Heights are from the top edge of the robot's torso; the datum axis is the neck's.
- Rear half of a figure's head, bonded to a front half in the upright plane through the axis.
- The front half's outline at that plane: neck radius 54 mm, widest at 137 mm radius 169 mm up, crown at 312 mm.
- The neck slips over a spigot of 50.7 mm radius and 14 mm height. M4 threads in it sit 7 mm up, 45 degrees to each side of the rear centreline.
- Ear caps of 114 mm diameter are taped over the seam, centred 178 mm up.
- For service the whole head lifts off over a fixed circuit board, 92 x 44 mm, which must pass the neck.
- Load: the head's own 1.3 kg, and knocks.
- Indoor, wiped. 200 a year.

The outline is round about the neck's axis, so I keep the back a plain body of revolution. Every level section is then a half circle, and although the neck is much narrower than the head, the half still draws straight off a plug toward the rear. That makes it a vacuum-forming job, in ABS with a 3 mm wall. The half has about 1.9 times the area of its outline, so the sheet thins to about half: it must start at 6 mm to leave 3 mm on average.

The plug sets the neck's fit, however the sheet thins. 54 less 3 gives a 51 mm inside radius, 0.3 mm clear of the spigot, so the head slides on without rocking much. The 102 mm bore also lets the 92 mm board through.

A 16 mm radius joins neck and chin, because a sharp inside corner would be hard to form and to wipe.

Two 5 mm holes take the M4 screws, with some play for the bonded seam's tolerance. I leave the ear areas smooth, since the caps are taped on and need the plain curve.

The model, in build123d:

```python
"""Head back. Its rear faces +y; z counts from the floor, so the torso's top edge, the brief's datum, is at z = 1288."""

import functools
import math
from build123d import *

HEIGHT = 1600
WALL = 3
EDGE = 0.09  # each shell stops this short of a bonded seam
NECK_Z = 1288
HEAD_R, HEAD_Z, CHIN_H, NECK_R, THROAT_R = 137, 1457, 159, 54, 16
NECK_HOLE_D = 5
NECK_SCREW_Z = 1295
NECK_SCREWS = (0, 135, 225)


def solve(function, value, low, high):
    """Where a rising function has that value."""
    for _ in range(26):
        middle = (low + high) / 2
        low, high = (middle, high) if function(middle) < value else (low, middle)
    return middle


def head_line(t, depth=0):
    """Radius and height of the head, t degrees down from its crown."""
    def egg(t):
        c, s = math.cos(math.radians(t)), math.sin(math.radians(t))
        return Vector(HEAD_R * s, HEAD_Z + c * ((HEIGHT - HEAD_Z) * (1 + c) + CHIN_H * (1 - c)) / 2)
    return egg(t) - (egg(t + 0.1) - egg(t - 0.1)).normalized().rotate(Axis.Z, 90) * depth


def on_neck(turn):
    out = Vector(0, -1, 0).rotate(Axis.Z, turn)
    return Plane(out * NECK_R + (0, 0, NECK_SCREW_Z), (0, 0, 1), out)


@functools.cache
def head_skin(side, depth, bottom=NECK_Z):
    """The front (-1) or back (1) half of the head with its neck, that deep under the skin."""
    with BuildPart() as part:
        with BuildSketch(Plane.XZ):
            with BuildLine():
                chin = solve(lambda t: -head_line(t, -THROAT_R).X, -NECK_R - THROAT_R, 90, 180)
                crown = [head_line(chin * k / 16, depth) for k in range(17)]
                neck = Vector(NECK_R - depth, head_line(chin, -THROAT_R).Y)
                Spline(*crown, tangents=[(1, 0), head_line(chin + 0.1) - head_line(chin - 0.1)])
                TangentArc(neck, crown[-1], tangent=(0, 1))
                Polyline(neck, (neck.X, bottom), (0, bottom), crown[0])
            make_face()
        revolve(axis=Axis((0, 0, 0), (0, 0, side)), revolution_arc=180)
    return part.part


def head_shell(screws):
    """A half of the head, facing the front, with holes that many degrees round its neck."""
    with BuildPart() as part:
        add(head_skin(-1, 0, NECK_Z + EDGE))
        split(bisect_by=Plane((0, -EDGE, 0), z_dir=(0, -1, 0)))
        add(head_skin(-1, WALL), mode=Mode.SUBTRACT)
        with Locations(*map(on_neck, screws)):
            Cylinder(NECK_HOLE_D / 2, 4 * WALL, mode=Mode.SUBTRACT)
    return part.part


result = mirror(head_shell([180 - turn for turn in NECK_SCREWS[1:]]), Plane.XZ)
```
